Design the visible cabinet front behind a steam steriliser's door, 3,000 a year, wiped with 70% ethanol and kept off a vessel at 134 °C. From the chamber axis (x right, z up) it surrounds a 284 mm rim, 22 × 8 mm hinge lugs at x −154, z ±39, a 15 × 70 mm latch fork at x 154 and an 8 mm pin at x 169, and takes 10 mm grommets at (−161, 0) and (238, 24), an 18 mm one at (142, −104), M12 couplings at (214/254, −136), an M22 socket at (234, −86) and the control moulding's 4.2 mm screws at (190/286, 192). It meets side panels and top cover at x −173 and 300 (screws 32 mm back, z 109 and 156 respectively), the cover's flat top at z 218 and the base's underside at z −208 (its sides fold up 22 mm just inside the side panels; screws 11 mm back, x −120/0/150), where bolt heads 10.5 mm across stand 16 mm back at x ±70.

This sheet is seen whenever the door is open, and it is wiped with ethanol, so it is 304 stainless, 1 mm thick, laser-cut, folded and mirror-polished.

The round opening is 287 mm, which leaves 1.5 mm all round the rim and keeps the sheet off hot metal. The slots leave 0.5 mm all round the fork, and 1 mm beside and 0.5 mm above and below each lug. Only 2.5 mm of sheet remains between the fork's slot and the round opening; that bridge carries no load.

The sides fold back 50 mm and serve as the cabinet's front corner posts, deep enough for the screws of side panels and top cover at 32 mm. The top folds back 22 mm, and the top cover rests on it. The bottom lip, 18 mm deep, goes under the base in three lengths, with 20 mm gaps at x ±70 for the bolt heads.

Screws bite into 3.2 mm holes in the posts and pass through 4.8 mm holes in the lip.

CAD program (FreeCAD, mm):

```python
"""Front sheet, drawn lying on its back: x right, y up from the bench with the chamber axis at y = 246, front face at z = 1.

Screws and fittings are placed in the cabinet's axes: x right, y back from the front face, z up from the bench.
"""

import FreeCAD as App
import Part
from FreeCAD import Vector
from math import sqrt

LEFT = -174
RIGHT = 301
BOTTOM = 38
TOP = 465
AXIS_Z = 246
SKIN = 1
INSIDE = (LEFT + SKIN, RIGHT - SKIN)
FLANGE, POST = 22, 50  # folded edges of this sheet's top and of the base, corner posts
PILOT, CLEAR = 3.2, 4.8  # holes for the 4.2 tapping screws
PORT = (142, 142)
PORT_HOLE = 18
RIM_R = 142
HEADER_LEG_X = 70
HINGE = Vector(-154, -48, 0)
PLATE_T = 8
BEAM_HALF = 34
LUG_W = 22
BUSH_FLANGE = 1
LUG_SPAN = 2 * (BEAM_HALF + BUSH_FLANGE + PLATE_T)  # the door stands on the lower bush's flange, and has as much end play above
CABLE_X = -161  # the door's cable passes between the hinge lugs
LATCH = Vector(154, -34, 0)
FORK_T = 15
FORK_HALF = 35
BUFFER_X = 169
WALL = 3
FASCIA_X = (176, 300)
PANEL_X = sum(FASCIA_X) / 2
WELL = (234, 135)
USB_Z, USB_D = 160, 22
DRAINS = [(WELL[0] + x, 110) for x in (-20, 20)]
FASCIA_SCREWS = [(PANEL_X + x, 438) for x in (-48, 48)]
DOWN, FORE, AFT, EAST, WEST = Vector(0, 0, -1), Vector(0, -1, 0), Vector(0, 1, 0), Vector(1, 0, 0), Vector(-1, 0, 0)

FRONT_AT = App.Placement(Vector(0, SKIN, 0), App.Rotation(Vector(1, 0, 0), 90))
SIDES = ((RIGHT, EAST), (LEFT, WEST))
DRAINS_AT = [(Vector(x, -WALL, z), FORE) for x, z in DRAINS]
USB_AT = (Vector(WELL[0], -WALL, USB_Z), FORE)
SENSOR_AT = (Vector(PORT[0], 0, PORT[1]), FORE)
GROMMETS_AT = [(Vector(CABLE_X, 0, AXIS_Z), FORE), (Vector(PANEL_X, 0, 270), FORE)]
SIDE_SCREWS = [(Vector(x, 32, 355), out) for x, out in SIDES]
TOP_SCREWS = [(Vector(x, 32, 402), out) for x, out in SIDES]
FRONT_SCREWS = [(Vector(x, 11, BOTTOM - SKIN), DOWN) for x in (-120, 0, 150)]
SHEET_SCREWS = {"fascia": [(Vector(x, SKIN, z), AFT) for x, z in FASCIA_SCREWS]}


def drill(place, seats, d, depth=5):
    """Holes in the piece that stands at place, under each of the seats."""
    to_piece = place.inverse().toMatrix()
    return [Part.makeCylinder(d / 2, 2 * depth, point - way * depth, way).transformed(to_piece)
            for point, way in seats]


def pan(xs, ys, t, flanges):
    """Folded sheet, outside xs by ys, inside radius t. A flange: edge, height (minus: downward), from, to."""
    edges = {"x0": xs[0], "x1": xs[1], "y0": ys[0], "y1": ys[1]}
    inward = {edge: 1 if edge[1] == "0" else -1 for edge in edges}
    x0, x1, y0, y1 = [v + inward[edge] * 2 * t * any(f[0] == edge for f in flanges) for edge, v in edges.items()]
    base = Part.makeBox(x1 - x0, y1 - y0, t, Vector(x0, y0, 0))
    folds = []
    for edge, height, start, end in flanges:
        out, rise = -inward[edge], 1 if height > 0 else -1

        def at(u, v):
            # u outward and v along the flange, from the centre of the bend
            across = edges[edge] + out * (u - 2 * t)
            z = t / 2 + rise * (1.5 * t + v)
            return Vector(across, start, z) if edge[0] == "x" else Vector(start, across, z)

        leg = abs(height) - 2 * t
        k = sqrt(0.5)
        profile = Part.Wire([
            Part.Arc(at(0, -2 * t), at(2 * t * k, -2 * t * k), at(2 * t, 0)).toShape(),
            Part.LineSegment(at(2 * t, 0), at(2 * t, leg)).toShape(),
            Part.LineSegment(at(2 * t, leg), at(t, leg)).toShape(),
            Part.LineSegment(at(t, leg), at(t, 0)).toShape(),
            Part.Arc(at(t, 0), at(t * k, -t * k), at(0, -t)).toShape(),
            Part.LineSegment(at(0, -t), at(0, -2 * t)).toShape(),
        ])
        along = Vector(0, end - start, 0) if edge[0] == "x" else Vector(end - start, 0, 0)
        folds.append(Part.Face(profile).extrude(along))
    return base.multiFuse(folds).removeSplitter()


def window(x, y, width, height):
    """A rectangular opening around x, y."""
    return Part.makeBox(width, height, SKIN, Vector(x - width / 2, y - height / 2, 0))


x0, x1 = INSIDE[0] + 2 * SKIN, INSIDE[1] - 2 * SKIN
tabs = [(x0, -HEADER_LEG_X - 10), (-HEADER_LEG_X + 10, HEADER_LEG_X - 10), (HEADER_LEG_X + 10, x1)]
sheet = pan(INSIDE, (BOTTOM - SKIN, TOP - SKIN), SKIN, [("y1", -FLANGE, x0, x1)] + [("y0", -18, *tab) for tab in tabs]
            + [(e, -POST, BOTTOM + FLANGE + 1, TOP - 3 * SKIN) for e in ("x0", "x1")])

openings = [
    Part.makeCylinder(RIM_R + 1.5, SKIN, Vector(0, AXIS_Z, 0)),
    window(LATCH.x, AXIS_Z, FORK_T + 1, 2 * FORK_HALF + 1),
    Part.makeCylinder(4.5, SKIN, Vector(BUFFER_X, AXIS_Z, 0)),
]
for side in (-1, 1):
    openings.append(window(HINGE.x, AXIS_Z + side * (LUG_SPAN - PLATE_T) / 2, LUG_W + 2, PLATE_T + 1))

openings += drill(FRONT_AT, SIDE_SCREWS + TOP_SCREWS, PILOT)
openings += drill(FRONT_AT, FRONT_SCREWS + SHEET_SCREWS["fascia"], CLEAR)
openings += drill(FRONT_AT, GROMMETS_AT, 10)
openings += drill(FRONT_AT, DRAINS_AT, 12.5)
openings += drill(FRONT_AT, [USB_AT], USB_D + 0.5)
openings += drill(FRONT_AT, [SENSOR_AT], PORT_HOLE)

result = sheet.cut(openings)
Part.show(result)
```
